- Job: carries ultra-pure gas from a valve body to a 1/4 inch face-seal joint, and takes the pull of the loose nut that closes the joint.
- Datum: end face of the body's plain 316L tube stub, 6.35 mm outside and 4.6 mm bore. The connection there is permanent and helium tight.
- Joint end: sealing bead on a 7.85 mm circle, 0.4 mm proud, its crest 20.5 mm from the datum.
- Nut: back bore 9.1 mm; its inner shoulder pulls at 15.7 mm from the datum; beyond that its bore is 12.9 mm. It is put on from the stub end before the piece joins the body, and must slide back freely.
- Gas: vacuum to 17.2 bar, including silane and dry chlorine. Wetted finish Ra 0.25 µm or better.
- Quantity: 10,000 a year.

A permanent, helium-tight joint to a plain stub means an orbital butt weld, so the piece is 316L, turned from bar. Its tube copies the stub, 6.35 by 4.6 mm, so that both sides of the weld melt alike. Gas stress is small: 1.72 × 2.3 / 0.875 = 4.5 MPa.

The first 1.5 mm is thickened to 6.8 mm. This ring melts into the weld as filler, and still passes the nut's 9.1 mm bore.

A collar of 12.65 mm runs in the nut's 12.9 mm bore. Its back face, at 15.7 mm, gives the nut about 60 mm² to pull on. Behind it, an 8.9 mm pilot, 1.5 mm long, centres the nut.

The head in front is 11.4 mm across and carries the bead. The bead is cut last, so that no later clamping marks it. The bore is reamed, honed and electropolished to Ra 0.13 µm.

The model, in CadQuery:

```python
"""Gland."""

import cadquery as cq

EDGE = 0.2
LEAD_IN = 0.5
BODY_FLATS = 29.6
TUBE_D, TUBE_BORE = 6.35, 4.6  # 1/4 inch tube
BEAD_TO_BEAD, BEAD_CIRCLE, BEAD_H, BEAD_W = 70.6, 7.85, 0.4, 1.6
HEAD_D, HEAD_L, COLLAR_D, COLLAR_END, PILOT_D, PILOT_L = 11.4, 3, 12.65, 4.8, 8.9, 1.5
WELD_D, WELD_L = 6.8, 1.5  # filler ring, which melts into the orbital weld's bead
GLAND_L = (BEAD_TO_BEAD - BODY_FLATS) / 2


def half_section(*corners):
    """The half section of a round feature about z, from corners (diameter, height)."""
    return cq.Workplane("XZ").polyline([(d / 2, z) for d, z in corners]).close()


face, collar = GLAND_L - BEAD_H, GLAND_L - COLLAR_END
gland = half_section(
    (TUBE_BORE, 0), (WELD_D, 0), (WELD_D, WELD_L), (TUBE_D, WELD_L + LEAD_IN), (TUBE_D, collar - PILOT_L),
    (PILOT_D - 2 * EDGE, collar - PILOT_L), (PILOT_D, collar - PILOT_L + EDGE), (PILOT_D, collar),
    (COLLAR_D, collar), (COLLAR_D, GLAND_L - HEAD_L), (HEAD_D, GLAND_L - HEAD_L),
    (HEAD_D, face - EDGE), (HEAD_D - 2 * EDGE, face), (TUBE_BORE, face),
).revolve(360, (0, 0), (0, 1))

bead = (  # sealing bead
    cq.Workplane("XZ")
    .moveTo((BEAD_CIRCLE - BEAD_W) / 2, face)
    .threePointArc((BEAD_CIRCLE / 2, GLAND_L), ((BEAD_CIRCLE + BEAD_W) / 2, face))
    .close()
    .revolve(360, (0, 0), (0, 1))
)

result = gland.union(bead)
```
